This is the last gear and upright shaft of a small greased gearbox. It drives a bevel gear below and a spur gear above. Heights are from the toothed wheel's lower face.

- Driven by an acetal pinion: 20 teeth, module 0.5, 20°, addendum 1.2 modules, 12.5 mm away, from 0 to 3.4. Ratio 1.5.
- The pinion's larger wheel, 16.2 across, turns from 3.4 to 6.6.
- Upper bearing: 5.7 mm hole from 6.8 to 10.6; its lower face takes thrust.
- Lower bearing: acetal bore from −10.6 to −0.4, 5.55 mm at the bottom, widening 0.5° a side. A fixed face at −0.2 takes thrust.
- Bevel gear: 4.6 mm hexagon hole, −13.8 to −11.1. Spur gear: the same hexagon, 10.8 to 14.2, narrowing upward 0.5° a side. Both are held by 2.2 × 6.5 screws.
- 14 mN m at 190 rpm; 74 at stall.
- 100,000 a year.

A ratio of 1.5 gives 30 teeth. Gear and shaft are moulded as one, which saves a joint that would have to carry 74 mN m. The pinion is acetal, so this piece is PA6. At stall the teeth see 74 / 7.5 = 9.9 N, or 9.9 / (3 × 0.5 × 0.3) = 22 MPa on their 3 mm face.

The round parts of the shaft taper by 0.5° a side, away from the teeth, so they draw from the mould, and the lower bearing tapers with the shaft at 0.15 mm of play. Above the teeth a 6.7 mm collar passes the neighbouring wheel with 1 mm to spare and stops 0.2 mm short of the upper thrust face.

Both ends are 4.5 mm hexagons, which carry the torque and leave the screws only to clamp. The screw holes run on until they meet in the middle. That keeps the wall even along the shaft, so it cools straight.

The model, in CadQuery:

```python
"""Output gear. The toothed wheel's lower face is at z = 32."""

import math
import cadquery as cq

DRAFT = 0.5  # degrees, on the shaft and in the pilot holes
LEAST_DRAFT = 0.6  # degrees, on the collar
SMALL_PILOT = 1.75
CARRIER_ROOF = 21.4
MODULE, PRESSURE_ANGLE, BACKLASH = 0.5, 20, 0.06  # backlash is taken off each tooth
ADDENDUM = 1.2  # modules; long teeth keep 1.3 pairs in mesh at the end of the bearings' play
OUTPUT_TEETH = 30
SPLIT, CASE_TOP, GEAR_FACE, CLUSTER_H = 33.5, 42.6, 3, 6.6
GEAR_Z = SPLIT - GEAR_FACE / 2
SHAFT_D, SHAFT_HEX, SHAFT_FROM, SHAFT_TO = 5.5, 4.5, 18.2, 46.2
TOP_GEAR_Z = CASE_TOP + 0.2


def slope(degrees=DRAFT):
    return math.tan(math.radians(degrees))


def polar(r, degrees):
    return r * math.cos(math.radians(degrees)), r * math.sin(math.radians(degrees))


def toothed(plan, teeth, flank, root, phase):
    """A gear's outline. flank: three (radius, half angle) points from the foot of the involute to the tip."""
    step = 360 / teeth
    foot = flank[0][1]
    plan = plan.moveTo(*polar(root, phase * step - foot))
    for k in range(teeth):
        mid = (k + phase) * step
        rising, falling = ([polar(r, mid + side * a) for r, a in flank] for side in (-1, 1))
        plan = (
            plan.lineTo(*rising[0])
            .threePointArc(rising[1], rising[2])
            .lineTo(*falling[2])
            .threePointArc(falling[1], falling[0])
            .lineTo(*polar(root, mid + foot))
        )
        if k < teeth - 1:
            plan = plan.lineTo(*polar(root, mid + step - foot))
    return plan.close()


def spur(plan, teeth, phase=0.0, addendum=ADDENDUM):
    """Involute teeth; phase 0 puts a tooth on +x, 0.5 a gap."""
    pitch = MODULE * teeth / 2
    base, root = pitch * math.cos(math.radians(PRESSURE_ANGLE)), pitch - (addendum + 0.25) * MODULE

    def involute(r):
        return math.sqrt(max((r / base) ** 2 - 1, 0)) - math.acos(min(base / r, 1))

    def half(r):
        return math.degrees(math.pi / 2 / teeth - BACKLASH / 2 / pitch + involute(pitch) - involute(r))

    flank = [(r, half(r)) for r in (max(base, root), pitch, pitch + addendum * MODULE)]
    return toothed(plan, teeth, flank, root, phase)


wheel = spur(cq.Workplane("XY", origin=(0, 0, GEAR_Z)), OUTPUT_TEETH, 0.5).extrude(GEAR_FACE)

# The round shaft and its collar
shaft_foot, wheel_top, collar_top = CARRIER_ROOF - 0.2, GEAR_Z + GEAR_FACE, GEAR_Z + CLUSTER_H
lower_r, collar_r, upper_r = (SHAFT_D - 0.1) / 2, (SHAFT_D + 1.2) / 2, SHAFT_D / 2
shaft = (
    cq.Workplane("XZ")
    .polyline(
        [
            (0, shaft_foot),
            (lower_r, shaft_foot),
            (lower_r + (GEAR_Z - shaft_foot) * slope(), GEAR_Z),
            (collar_r + (collar_top - wheel_top) * slope(LEAST_DRAFT), wheel_top),
            (collar_r, collar_top),
            (upper_r + (TOP_GEAR_Z - collar_top) * slope(), collar_top),
            (upper_r, TOP_GEAR_Z),
            (0, TOP_GEAR_Z),
        ]
    )
    .close()
    .revolve(360, (0, 0), (0, 1))
)

# The hexagonal ends, with a corner on +x
hex_corners = SHAFT_HEX / math.cos(math.radians(30))
lower_hex = (
    cq.Workplane("XY", origin=(0, 0, SHAFT_FROM))
    .polygon(6, hex_corners)
    .extrude(shaft_foot - SHAFT_FROM)
)
upper_hex = (
    cq.Workplane("XY", origin=(0, 0, TOP_GEAR_Z))
    .polygon(6, hex_corners)
    .extrude(SHAFT_TO - TOP_GEAR_Z, taper=DRAFT)
)

# The cored pilot holes of two thread-forming screws, with draft and a lead-in, meet halfway
middle = (SHAFT_FROM + SHAFT_TO) / 2
pilot_r = SMALL_PILOT / 2
mouth_r = (SMALL_PILOT - 0.1) / 2 + 0.35
lead_in = (mouth_r - pilot_r) / (1 - slope())
bore = (
    cq.Workplane("XZ")
    .polyline(
        [
            (0, SHAFT_FROM),
            (mouth_r, SHAFT_FROM),
            (mouth_r - lead_in, SHAFT_FROM + lead_in),
            (pilot_r - (middle - SHAFT_FROM) * slope(), middle),
            (mouth_r - lead_in, SHAFT_TO - lead_in),
            (mouth_r, SHAFT_TO),
            (0, SHAFT_TO),
        ]
    )
    .close()
    .revolve(360, (0, 0), (0, 1))
)

result = wheel.union(shaft).union(lower_hex).union(upper_hex).cut(bore)
```
